- Body of a 200 mm electrostatic wafer chuck, 600 a year. Passes 500 W of heat and 1,200 W of RF from its film to a cooled base.
- Datum: underside centre, y toward the contact. Film at z 20.14, 194.6 mm across, flats 191.8 apart in y.
- Base: 230 mm across; twelve No. 10 cap screws on 218 mm, from 15°, heads below the collar seat at z 11.5. Key recesses at 0° and 180°: 19.6 and 39 long, 2.5 deep, outward from x ±111.1.
- Lift pins: 4.8 mm holes at (±57.5, ±33.4); guides 12.7 by 10 deep.
- Helium: in at centre below; out at centre and every 45° on radius 71.2.
- The film's 19 mm tab passes down at y 31.9, bends on R1, and lies at y 44.8, under 1 mm deep. O-ring round it: 38 to 50 mm. Cast epoxy seals the tab's passage from z 1.6 up, or helium would reach the contact.
- Plasma above; must unseat without levering.

Heat and RF both cross this body, so it is aluminium 6061-T6, turned as a flange with a raised face and then milled from both sides. Hard anodising resists the plasma; the underside is faced bare for contact with the base.

The face is 196 mm across with flats 193.2 apart, which leaves 0.7 mm round the film for a 0.5 chamfer. Counterbores 5 deep hide the screw heads. Two holes are tapped 1/4-28 for jacking screws.

Helium runs in 2 by 2 mm grooves that the base closes. One becomes a ring round the contact, 50.8 mm across inside, clear of the O-ring. The gas holes narrow to 0.8 mm only above 15 mm, so the fine drilling stays short.

A 20 by 1.6 mm slot passes the tab. Its mouths are rounded R1 for the bends, and a pocket 0.6 deep and 21.4 across takes the tab with about 1 mm to spare all round.

The model, in FreeCAD:

```python
"""Pedestal."""

from math import cos, radians, sin, sqrt, tan

import FreeCAD as App
import Part
from FreeCAD import Vector

THICKNESS = 20.3
LOWER_T = 0.05  # 0.025 of polyimide on a bond layer of 0.025
COPPER_T = 0.04
UPPER_T = 0.07  # over the copper: 0.025 of polyimide, and what stays there of its 0.05 of adhesive
FILM_T = LOWER_T + COPPER_T + UPPER_T
FLANGE_D, FLANGE_T = 230, 11.5
HEIGHT = THICKNESS - FILM_T
SKIM = 0.1  # faced off the underside after anodising
TOP_D, TOP_FLATS = 196, 193.2  # SEMI M1 200 mm wafer, notched only: it overhangs by 2, and its notch lies over a flat
ROOT_R = 1.5
EDGE = 0.5  # chamfers
BOLT_CIRCLE, BOLTS, BOLT_START = 218, 12, 15
BOLT_D, BOLT_MOUTH = 5.6, 7.2
HEAD_D, HEAD_MOUTH, HEAD_DEPTH = 9.5, 9.9, 5
SEAT_MOUTH = 6.4  # chamfer in the screw's seat
JACK_ANGLES = (135, 315)
JACK_D = 6.35
DRILL_POINT = 118
KEYS = {0: 19.6, 180: 39}  # angle: length
KEY_WALL, KEY_RELIEF_R = 111.1, 1.6
KEY_DEPTH = 2.5
PIN_PITCH = (115, 66.8)
PIN_D, PIN_MOUTH = 4.8, 5.2
PIN_BORE_D, PIN_BORE_DEPTH = 12.7, 10
PIN_CONE_D = 9.5  # leads a standing pin from the bore's floor into its hole
SPOKES, GAS_R = 8, 71.2
GROOVE_W = 2
GROOVE_DEPTH = 2
GAS_D, INLET_D, ORIFICE_D = 2.3, 1.8, 0.8
GAS_DEPTH = 15
CONTACT_ANGLE, CONTACT_Y = 90, 44.8
RING_R = GAS_R - CONTACT_Y
POCKET_D, NECK_W, NECK_R = 21.4, 7.2, 1
POCKET_DEPTH = 0.6  # faces the base's insulating connector, whose O-ring keeps helium and vacuum off the pad
SLOT_Y, SLOT_L, SLOT_W = 31.1, 20, 1.6
FOLD_R = 1  # the slot's mouths, over six times the film's thickness
NECK_MOUTH_L, NECK_MOUTH_W = 6, 1  # the stretch of the slot whose edge is rounded at the neck's floor
NECK_MOUTH_Y = SLOT_Y + (SLOT_W - NECK_MOUTH_W) / 2
BOLT_ANGLES = [BOLT_START + 360 / BOLTS * i for i in range(BOLTS)]
SPOKE_ANGLES = [360 / SPOKES * i for i in range(SPOKES)]
PINS = [Vector(x * PIN_PITCH[0] / 2, y * PIN_PITCH[1] / 2, 0) for x in (-1, 1) for y in (-1, 1)]
ORIGIN = Vector(0, 0, 0)
UP, DOWN = Vector(0, 0, 1), Vector(0, 0, -1)


def polar(radius, angle):
    return Vector(radius * cos(radians(angle)), radius * sin(radians(angle)), 0)


def countersink(diameter, angle, at, direction):
    """A full cone from its mouth at a point to its tip."""
    radius = diameter / 2
    return Part.makeCone(radius, 0, radius / tan(radians(angle / 2)), at, direction)


def outline():
    """The wafer face with its two flats."""
    r, y = TOP_D / 2, TOP_FLATS / 2
    x = sqrt(r**2 - y**2)
    return Part.Face(Part.Wire([
        Part.Arc(Vector(x, -y, 0), Vector(r, 0, 0), Vector(x, y, 0)).toShape(),
        Part.LineSegment(Vector(x, y, 0), Vector(-x, y, 0)).toShape(),
        Part.Arc(Vector(-x, y, 0), Vector(-r, 0, 0), Vector(-x, -y, 0)).toShape(),
        Part.LineSegment(Vector(-x, -y, 0), Vector(x, -y, 0)).toShape(),
    ]))


def key_recess(length):
    """A key recess on +x, with relieved corners."""
    wall, out, y = KEY_WALL, FLANGE_D / 2 + EDGE, length / 2
    r = KEY_RELIEF_R
    sides = Part.makePolygon([
        Vector(wall, -y, 0), Vector(out, -y, 0), Vector(out, y, 0), Vector(wall, y, 0),
    ])
    profile = Part.Wire(sides.Edges + [
        Part.Arc(Vector(wall, y, 0), Vector(wall - r, y - r, 0), Vector(wall, y - 2 * r, 0)).toShape(),
        Part.LineSegment(Vector(wall, y - 2 * r, 0), Vector(wall, 2 * r - y, 0)).toShape(),
        Part.Arc(Vector(wall, 2 * r - y, 0), Vector(wall - r, r - y, 0), Vector(wall, -y, 0)).toShape(),
    ])
    return Part.Face(profile).extrude(Vector(0, 0, KEY_DEPTH))


def contact_pocket():
    """The round pocket and its neck to the slot."""
    pocket = Part.makeCylinder(POCKET_D / 2, POCKET_DEPTH, Vector(0, CONTACT_Y, 0))
    neck = Part.makeBox(NECK_W, CONTACT_Y - SLOT_Y, POCKET_DEPTH, Vector(-NECK_W / 2, SLOT_Y, 0))
    pocket = pocket.fuse(neck).removeSplitter()
    corners = [e for e in pocket.Edges
               if abs(e.CenterOfMass.z - POCKET_DEPTH / 2) < 0.01
               and SLOT_Y + 1 < e.CenterOfMass.y < CONTACT_Y - 1]
    return pocket.makeFillet(NECK_R, corners)


def slot(length, width, bottom, height):
    """A round-ended slot along x, centred on the z axis."""
    r = width / 2
    x = length / 2 - r
    profile = Part.Wire([
        Part.LineSegment(Vector(-x, -r, bottom), Vector(x, -r, bottom)).toShape(),
        Part.Arc(Vector(x, -r, bottom), Vector(x + r, 0, bottom), Vector(x, r, bottom)).toShape(),
        Part.LineSegment(Vector(x, r, bottom), Vector(-x, r, bottom)).toShape(),
        Part.Arc(Vector(-x, r, bottom), Vector(-x - r, 0, bottom), Vector(-x, -r, bottom)).toShape(),
    ])
    return Part.Face(profile).extrude(Vector(0, 0, height))


def rounded_mouth(length, width):
    """The room in a slot's rounded mouth, and over it; the face lies at z = 0 and looks up."""
    rim = slot(length + 4 * FOLD_R, width + 4 * FOLD_R, -2 * FOLD_R, 2 * FOLD_R)
    rim = rim.cut(slot(length, width, -2 * FOLD_R, 2 * FOLD_R))
    inner = [e for e in rim.Edges
             if e.CenterOfMass.z > -0.01 and abs(e.Vertexes[0].Y) < width / 2 + 0.01]
    rim = rim.makeFillet(FOLD_R, inner)
    room = slot(length + 2 * FOLD_R, width + 2 * FOLD_R, -FOLD_R, 2 * FOLD_R)
    return room.cut(rim)


slot_mouth, neck_mouth = rounded_mouth(SLOT_L, SLOT_W), rounded_mouth(NECK_MOUTH_L, NECK_MOUTH_W)

# Flange and raised wafer face
flange = Part.makeCylinder(FLANGE_D / 2, FLANGE_T)
flange = flange.makeChamfer(EDGE, [e for e in flange.Edges if isinstance(e.Curve, Part.Circle)])
raised = outline().extrude(Vector(0, 0, HEIGHT - FLANGE_T)).translated(Vector(0, 0, FLANGE_T))
pedestal = flange.fuse(raised).removeSplitter()
root = [e for e in pedestal.Edges
        if abs(e.CenterOfMass.z - FLANGE_T) < 0.01 and e.BoundBox.XLength < TOP_D]
pedestal = pedestal.makeFillet(ROOT_R, root)
pedestal = pedestal.makeChamfer(EDGE, [e for e in pedestal.Edges if e.CenterOfMass.z > HEIGHT - 0.01])

# Rim holes; two are tapped for jacking screws
for angle in BOLT_ANGLES:
    at = polar(BOLT_CIRCLE / 2, angle)
    top = at + Vector(0, 0, FLANGE_T)
    seat = at + Vector(0, 0, FLANGE_T - HEAD_DEPTH)
    radius = (JACK_D if angle in JACK_ANGLES else BOLT_D) / 2
    tools = [
        Part.makeCylinder(radius, FLANGE_T, at),
        countersink(BOLT_MOUTH, 90, at, UP),
        Part.makeCylinder(HEAD_D / 2, HEAD_DEPTH, seat),
        countersink(HEAD_MOUTH, 90, top, DOWN),
    ]
    if angle not in JACK_ANGLES:
        tools.append(countersink(SEAT_MOUTH, DRILL_POINT, seat, DOWN))
    for tool in tools:
        pedestal = pedestal.cut(tool)

# Key recesses with relieved corners
for angle, length in KEYS.items():
    pedestal = pedestal.cut(key_recess(length).rotated(ORIGIN, UP, angle))

# Lift pin holes, bored wider and coned from below
for at in PINS:
    for tool in (
        Part.makeCylinder(PIN_D / 2, HEIGHT, at),
        countersink(PIN_MOUTH, 90, at + Vector(0, 0, HEIGHT), DOWN),
        Part.makeCylinder(PIN_BORE_D / 2, PIN_BORE_DEPTH, at),
        countersink(PIN_CONE_D, 90, at + Vector(0, 0, PIN_BORE_DEPTH), UP),
    ):
        pedestal = pedestal.cut(tool)

# Helium grooves: the one toward the contact runs round it as a ring
grooves = []
for angle in SPOKE_ANGLES:
    length = CONTACT_Y - RING_R if angle == CONTACT_ANGLE else GAS_R
    spoke = Part.makeBox(length, GROOVE_W, GROOVE_DEPTH, Vector(0, -GROOVE_W / 2, 0))
    grooves.append(spoke.rotated(ORIGIN, UP, angle))
contact = Vector(0, CONTACT_Y, 0)
ring = Part.makeCylinder(RING_R + GROOVE_W / 2, GROOVE_DEPTH, contact)
ring = ring.cut(Part.makeCylinder(RING_R - GROOVE_W / 2, GROOVE_DEPTH, contact))
pedestal = pedestal.cut(grooves[0].multiFuse(grooves[1:] + [ring]).removeSplitter())

# Helium holes, each ending in an orifice
for places, d in (([ORIGIN], INLET_D), ([polar(GAS_R, angle) for angle in SPOKE_ANGLES], GAS_D)):
    for at in places:
        for tool in (
            Part.makeCylinder(d / 2, GAS_DEPTH, at),
            countersink(d, DRILL_POINT, at + Vector(0, 0, GAS_DEPTH), UP),
            Part.makeCylinder(ORIFICE_D / 2, HEIGHT, at),
        ):
            pedestal = pedestal.cut(tool)

# Contact pocket and lead slot, rounded at both mouths and where the lead turns into the neck
pedestal = pedestal.cut(contact_pocket())
pedestal = pedestal.cut(slot(SLOT_L, SLOT_W, 0, HEIGHT).translated(Vector(0, SLOT_Y, 0)))
pedestal = pedestal.removeSplitter()
pedestal = pedestal.cut(slot_mouth.translated(Vector(0, SLOT_Y, HEIGHT)))
for mouth, at in (
    (slot_mouth, Vector(0, SLOT_Y, -SKIM)),
    (neck_mouth, Vector(0, NECK_MOUTH_Y, POCKET_DEPTH)),
):
    pedestal = pedestal.cut(mouth.rotated(ORIGIN, Vector(0, 1, 0), 180).translated(at))

result = pedestal.removeSplitter()
Part.show(result)
```
